- Carries three planet gears and delivers their torque to a machine. Datum: the motor-side end.
- Planets: 24 wide, 30.4 across, centres on a 24 radius, between 1 mm washers of 26 diameter. End play 0.1 to 0.5; mid-width at 24.15. Pins of 11.5 mm enter from the datum end.
- Bearings: 65 x 85 x 10 from 0 to 10; 35 x 72 x 17 from 45.7 to 62.7, which locates the shaft both ways.
- On the axis: a 30 mm hub nose reaches 10, a 20.8 mm sun gear reaches 37.
- Around it: ring teeth 75.4 across; housing bore 77 up to 43, then 65 up to 45.7.
- Seal 32 x 72 x 7 from 66.2.
- Coupling: 25 h7 x 50, ending at 124.5, with an M10 centre thread.
- 312 Nm peak, reversing; 4.3 kN per pin; 1,500 N across the coupling's middle, 2,100 N along the shaft.
- 1,500 a year.

Carrier and shaft are one piece of tempered 42CrMo4 bar, so no joint has to pass 312 Nm. Torsion in the 25 mm end is 16 × 312,000/(π × 25³) = 102 MPa.

The carrier is 71 across, 2.2 clear of the ring's teeth. A 31.5 bore clears the hub nose by 0.75 and ends 1 mm beyond the sun. Three milled windows are 26.3 long: 24 of gear, 2 of washers and 0.3 of play. Their 6 mm corners suit a stout cutter.

Pin holes are bored in line. They are 11.5 in the first cheek and 0.045 smaller in the second, so only the far end grips. A floor at 44 stops each pin, and a 5 mm hole lets out air and admits a drift. The grip is short, which is the price of a thin second cheek.

A 42 mm abutment and a circlip groove hold the output bearing. Journals and the hardened seal land are ground, with reliefs at the bearing shoulders.

The part in CadQuery (millimetres):

```python
"""Output shaft."""

import math
import cadquery as cq

EDGE, FINE_EDGE = 0.5, 0.3  # edge breaks
SEAT_FIT = 0.01  # a k5 journal is so much over its bearing's bore
RELIEF_W, RELIEF_DROP = 2, 0.6  # grinding relief: width, and fall in diameter
PLUG_D = 12
PLUG_PITCH = 1.5
CARRIER_BEARING = (65, 85, 10, 0.6)  # 61813; its outer ring floats
OUTPUT_BEARING = (35, 72, 17, 1.1)  # 6207; it takes the thrust both ways
WASHER = (12, 26, 1)  # AS1226: bore, outside, thickness
SHIM = (56, 72, 1)  # DIN 988, picked to fill the gap between output bearing and circlip
OUTPUT_SEAL = (32, OUTPUT_BEARING[1])
LIP_LEAD_DROP = 2.8
LIP_LEAD_L = 3
SHAFT_GROOVE_D = 33
SHAFT_GROOVE_W = 1.6
HOUSING_CLIP_T = 2.5
TAP_DRILL = {6: 5, 8: 6.8, 10: 8.5, PLUG_D: PLUG_D - PLUG_PITCH}
SHAFT_TAP = (10, 20, 25)
MODULE = 0.8
SUN_TEETH, PLANET_TEETH, PLANETS = 24, 36, 3
ORBIT = MODULE * (SUN_TEETH + PLANET_TEETH) / 2
PLANET_ANGLES = [90 + k * 360 // PLANETS for k in range(PLANETS)]
PLANET_W, PLANET_PLAY = 24, 0.3
PIN_D = 11.5
PIN_FIT = 0.045
ADAPTER_L = 57.5
RING_Y, RING_L = ADAPTER_L, 44
HOUSING_Y, HOUSING_L = RING_Y + RING_L, 30
SHAFT_D, SHAFT_L, SHAFT_REACH, SHAFT_FILLET = 25, 50, 55, 1
CARRIER_Y, CARRIER_D, CARRIER_L, CARRIER_STEP_D, CARRIER_STEP_L = 62, 71, 45, 63.5, 3
CARRIER_BORE_D, CARRIER_BORE_L, ABUTMENT_D, ABUTMENT_L = 31.5, 38, 42, 0.7
WINDOW_FROM, WINDOW_W, WINDOW_R, WINDOW_FLOOR = 11, 39, 6, 7
WINDOW_L = PLANET_W + 2 * WASHER[2] + PLANET_PLAY
PIN_FLOOR, KNOCK_OUT_D = 44, 5  # each pin stops on a floor, with a hole for the air and a drift
OUTPUT_L = HOUSING_Y + HOUSING_L + SHAFT_REACH - CARRIER_Y
OUTPUT_BEARING_Y = CARRIER_Y + CARRIER_L + ABUTMENT_L
SHIM_Y = OUTPUT_BEARING_Y + OUTPUT_BEARING[2]
OUTPUT_SEAL_Y = SHIM_Y + SHIM[2] + HOUSING_CLIP_T
CARRIER_JOURNAL, OUTPUT_JOURNAL, LAND_D = CARRIER_BEARING[0] + SEAT_FIT, OUTPUT_BEARING[0] + SEAT_FIT, OUTPUT_SEAL[0]
CARRIER_STEP, OUTPUT_SEAT, OUTPUT_CLIP = CARRIER_L - CARRIER_STEP_L, CARRIER_L + ABUTMENT_L, SHIM_Y - CARRIER_Y
LAND_FROM, SHAFT_FROM = OUTPUT_SEAL_Y - CARRIER_Y, OUTPUT_L - SHAFT_L
OUTPUT_OUTSIDE = [(CARRIER_JOURNAL, 0, EDGE), (CARRIER_JOURNAL, CARRIER_BEARING[2]), (CARRIER_D, CARRIER_BEARING[2], FINE_EDGE),
                  (CARRIER_D, CARRIER_STEP, EDGE), (CARRIER_STEP_D, CARRIER_STEP), (CARRIER_STEP_D, CARRIER_L, EDGE),
                  (ABUTMENT_D, CARRIER_L), (ABUTMENT_D, OUTPUT_SEAT), (OUTPUT_JOURNAL, OUTPUT_SEAT), (OUTPUT_JOURNAL, LAND_FROM, EDGE),
                  (LAND_D, LAND_FROM, -EDGE), (LAND_D, SHAFT_FROM - LIP_LEAD_L), (LAND_D - LIP_LEAD_DROP, SHAFT_FROM),
                  (SHAFT_D, SHAFT_FROM, -SHAFT_FILLET), (SHAFT_D, OUTPUT_L, EDGE)]
OUTPUT_BORE = [(CARRIER_BORE_D, 0, EDGE), (CARRIER_BORE_D, CARRIER_BORE_L), (0, CARRIER_BORE_L), (0, OUTPUT_L)]


def polar(radius, angle):
    return radius * math.cos(math.radians(angle)), radius * math.sin(math.radians(angle))


PIN_HOLES = [polar(ORBIT, a) for a in PLANET_ANGLES]


def half_section(outside, bore):
    """The face between two turned outlines, with their chamfers and radii."""
    corners = outside + bore[::-1]
    points = [(d / 2, z) for d, z, *_ in corners]
    section = cq.Sketch().polygon(points + points[:1])
    for d, z, size in (c for c in corners if len(c) == 3):
        section.reset().vertices(cq.selectors.NearestToPointSelector((d / 2, z, 0)))
        if size > 0:
            section.chamfer(size)
        else:
            section.fillet(-size)
    return section.reset()


def groove(outer, inner, start, width):
    return cq.Workplane("XY", origin=(0, 0, start)).circle(outer / 2).circle(inner / 2).extrude(width)


def relief(d, start):
    """An undercut beside a shoulder, where a grinding wheel runs out."""
    return groove(d, d - RELIEF_DROP, start, RELIEF_W)


def tapped(thread, thread_depth, depth):
    """A blind tapped hole down from z = 0, with the point of a 140 degree drill."""
    r = TAP_DRILL[thread] / 2
    return (
        cq.Workplane("XZ")
        .polyline([(0, -depth - r * math.tan(math.radians(20))), (r, -depth), (r, -thread_depth),
                   (thread / 2, -thread_depth), (thread / 2, 0), (0, 0)])
        .close()
        .revolve(360, (0, 0, 0), (0, 1, 0))
    )


def pin_holes(d, depth):
    return cq.Workplane("XY").pushPoints(PIN_HOLES).circle(d / 2).extrude(depth)


shaft = (
    cq.Workplane("XZ")
    .placeSketch(half_section(OUTPUT_OUTSIDE, OUTPUT_BORE))
    .revolve(360, (0, 0, 0), (0, 1, 0))
    .cut(relief(CARRIER_JOURNAL, CARRIER_BEARING[2] - RELIEF_W))
    .cut(relief(OUTPUT_JOURNAL, OUTPUT_SEAT))
    .cut(groove(OUTPUT_JOURNAL, SHAFT_GROOVE_D, OUTPUT_CLIP, SHAFT_GROOVE_W))
)

window = (
    cq.Workplane("YZ", origin=(WINDOW_FLOOR, 0, WINDOW_FROM + WINDOW_L / 2))
    .rect(WINDOW_W, WINDOW_L)
    .extrude(CARRIER_D / 2)
    .edges("|X")
    .fillet(WINDOW_R)
)
for a in PLANET_ANGLES:
    shaft = shaft.cut(window.rotate((0, 0, 0), (0, 0, 1), a))

shaft = (
    shaft.cut(pin_holes(PIN_D, WINDOW_FROM))
    .cut(pin_holes(PIN_D - PIN_FIT, PIN_FLOOR))
    .cut(pin_holes(KNOCK_OUT_D, OUTPUT_L))
    .cut(tapped(*SHAFT_TAP).translate((0, 0, OUTPUT_L)))
)

result = shaft
```
